On top of an oil-filled worm gearbox, this part joins a 56 kg gear motor to the case, holds down the worm's upper bearing and keeps the oil in. Measured from the case's top face, the bearing's outer ring lies 22.25 mm down an 80 mm bore, and a 0.76 mm shim, laid in liquid sealant, goes under the part. The case takes four M8 screws on a 52 mm radius, at 45 degrees to its length. Case and covers are 128 mm wide. The motor's face has four M8 threads on an 84 mm radius, 60 degrees either side of the case's length. The worm's shaft is 40 mm at the bearing and 35 mm above it, where a 35 x 52 x 7 lip seal runs. The worm can push up with 30 kN, and the motor reacts with 170 N m, both at the drive's peak. Volume is 30 a year.

The bearing, the seal and the motor all share the worm's axis, so this is a turned part in mild steel.

A 79.9 mm spigot, 23 mm long, reaches through the shim into the case and stops against the bearing's outer ring. The shim's thickness sets the worm's end play. The bearing's cage needs 3 mm of room beyond the outer ring's face, inside 69 mm, and a flat end would leave it none. So the spigot's end is bored out to 70 mm, 4 mm deep; the rim that is left still holds the outer ring. The flange is 190 mm across and 20 mm thick.

Four M8 screws hold it to the case. At 30 kN each takes 7.5 kN, or 205 MPa on its 36.6 mm². Their heads sink into 9 mm counterbores, because the motor sits flat on top. The motor's own screws come up from below through plain 9 mm holes. These lie 73 mm off the middle, just outside the covers, so the heads can be reached.

The seal's 52 mm seat is cut 7 mm deep in the motor side. Below it a 44 mm bore clears even the shaft's 40 mm part by 2 mm all round.

The model, in OpenSCAD:

```openscad
// Motor adapter. z = 0 is the face that the motor sits on, and z runs down into the case; x lies along the case's length.

$fn = 96;

EDGE = 0.8;  // lead-in chamfer
SPIGOT_PLAY = 0.1;
SLIP_FIT = 0.02;  // the seat of an outer ring that must slide is so much over size
SHIM_T = 0.76;  // laminated steel, peeled by 0.05 at assembly
CLEAR_8 = 9.0;

function polar(radius, angle) = [radius * cos(angle), radius * sin(angle)];
function ring_of(radius, count, start = 0) =
    [for (k = [0 : count - 1]) polar(radius, start + 360 * k / count)];

BEARING_30208 = [40, 80, 19.75, 18, 16];
WORM_SEAL = [35, 52, 7];
CASE_FLAT = 164;
CAP_SCREWS = ring_of(52, 4, 45);
MOTOR_SCREWS = [for (a = [60, 120, 240, 300]) polar(84, a)];
WORM_SEAT = 122;
CASE_BORE = BEARING_30208[1] + SLIP_FIT;
CAP_SPIGOT = CASE_FLAT + SHIM_T - WORM_SEAT - BEARING_30208[2];  // the cap shims set 0.05 of end play
ADAPTER = [[190, 20], [CASE_BORE - SPIGOT_PLAY, 20 + CAP_SPIGOT]];  // [diameter, z of its end]
CAGE_ROOM = [70, 4];  // diameter and depth, in the spigot's end: the bearing's cage stands out past its outer ring
ADAPTER_BORE = [
    [WORM_SEAL[1], WORM_SEAL[2]],
    [44, 20 + CAP_SPIGOT - CAGE_ROOM[1]],
    [CAGE_ROOM[0], 20 + CAP_SPIGOT]
];

eps = 0.01;

// The half section of the turned piece, with the sharp corners chamfered
module section() {
    flange_r = ADAPTER[0][0] / 2;
    flange_z = ADAPTER[0][1];
    spigot_r = ADAPTER[1][0] / 2;
    end_z = ADAPTER[1][1];
    seal_r = ADAPTER_BORE[0][0] / 2;
    seal_z = ADAPTER_BORE[0][1];
    bore_r = ADAPTER_BORE[1][0] / 2;
    bore_z = ADAPTER_BORE[1][1];
    cage_r = ADAPTER_BORE[2][0] / 2;

    polygon([
        // flange
        [flange_r - EDGE, 0],
        [flange_r, EDGE],
        [flange_r, flange_z - EDGE],
        [flange_r - EDGE, flange_z],
        // spigot
        [spigot_r, flange_z],
        [spigot_r, end_z - EDGE],
        [spigot_r - EDGE, end_z],
        // cage room
        [cage_r + EDGE, end_z],
        [cage_r, end_z - EDGE],
        [cage_r, bore_z],
        // bore
        [bore_r + EDGE, bore_z],
        [bore_r, bore_z - EDGE],
        [bore_r, seal_z + EDGE],
        [bore_r + EDGE, seal_z],
        // seal seat
        [seal_r, seal_z],
        [seal_r, EDGE],
        [seal_r + EDGE, 0]
    ]);
}

module screw_hole() {
    translate([0, 0, -eps])
        cylinder(d = CLEAR_8, h = ADAPTER[0][1] + 2 * eps);
}

module counterbore(r, depth) {
    translate([0, 0, -eps])
        cylinder(r = r, h = depth + eps);
}

difference() {
    rotate_extrude($fn = 240) section();

    for (p = CAP_SCREWS)
        translate(p) {
            screw_hole();
            counterbore(7.5, 9);
        }

    for (p = MOTOR_SCREWS)
        translate(p) screw_hole();
}
```
